In the lift of a shelf-carrying robot, arms on two cross shafts turn a push into torque, or pass it from one shaft to the other. One arm must serve all four places, which makes 1,200 a year. From the shaft's axis as datum: the shaft is 30 mm in diameter with an 8 × 7 mm parallel key; a 16 mm pin sits at 100 mm, square to the key's direction. In two places the pin's flange is kept by an M5 screw, 14 mm from the pin toward the shaft, on either face of the arm. The pin pushes with up to 2.3 kN at rest, and 3.2 kN for a moment in a hard stop, square to the arm at mid-stroke, and the arm swings 37° each way. A steel rail lies 30 mm below the axis, and 30 mm is free along the shaft.

The load of 2.3 kN at 100 mm puts 230 N m through the key. Over 20 mm of hub, with 3 mm of key standing in it, the flank pressure is about 255 MPa. That is beyond the yield of S235, so the arm is C45 and 20 mm thick. The momentary 3.2 kN gives 355 MPa, about the yield of untreated C45: to be tested.

It is milled from a block with both bores in one set-up, which keeps them parallel and 100 mm apart. The keyway is then broached. The hub's radius of 26 mm clears the rail by 4 mm, and the section through bore and keyway sees about 55 MPa at most. The arm tapers along tangents to an eye of 17 mm radius.

An M8 set screw opposite the eye stops the arm from creeping along the shaft. The M5 thread for the pin's keeper goes right through, so the same piece works on the left and on the right.

The part in CadQuery (millimetres):

```python
"""Lever."""

import math
import cadquery as cq

LEVER = 100
SHAFT_D = 30
ARM_T = 20
HUB_R = 26
EYE_R = 17
PIN_D = 16
TRUNNION_SCREW = 14
LEAD_IN = 0.5


def arm_outline(r0, length, r1):
    """Two round ends and their tangents."""
    lean = math.acos((r0 - r1) / length)
    x, y = math.sin(lean), math.cos(lean)
    return (
        cq.Workplane("XY")
        .moveTo(-r0 * x, r0 * y)
        .threePointArc((0, -r0), (r0 * x, r0 * y))
        .lineTo(r1 * x, length + r1 * y)
        .threePointArc((0, length + r1), (-r1 * x, length + r1 * y))
        .close()
    )


# Holes with a lead-in at the mouth.
lever = (
    arm_outline(HUB_R, LEVER, EYE_R)
    .extrude(ARM_T)
    .faces(">Z")
    .workplane(origin=(0, 0, 0))
    .pushPoints([(0, 0)])
    .cskHole(SHAFT_D, SHAFT_D + 2 * LEAD_IN, 90)
    .pushPoints([(0, LEVER)])
    .cskHole(PIN_D, PIN_D + 2 * LEAD_IN, 90)
    .pushPoints([(0, LEVER - TRUNNION_SCREW)])
    .hole(5)  # holds a trunnion pin, on either face
)

# A DIN 6885 keyway in a bore along z.
keyway = cq.Workplane("XY").box(SHAFT_D / 2 + 3.3, 8, ARM_T, centered=(False, True, False))

# a set screw behind the hub
set_screw = cq.Workplane("XZ", origin=(0, -HUB_R, ARM_T / 2)).circle(8 / 2).extrude(-14)

result = lever.cut(keyway).cut(set_screw)
```
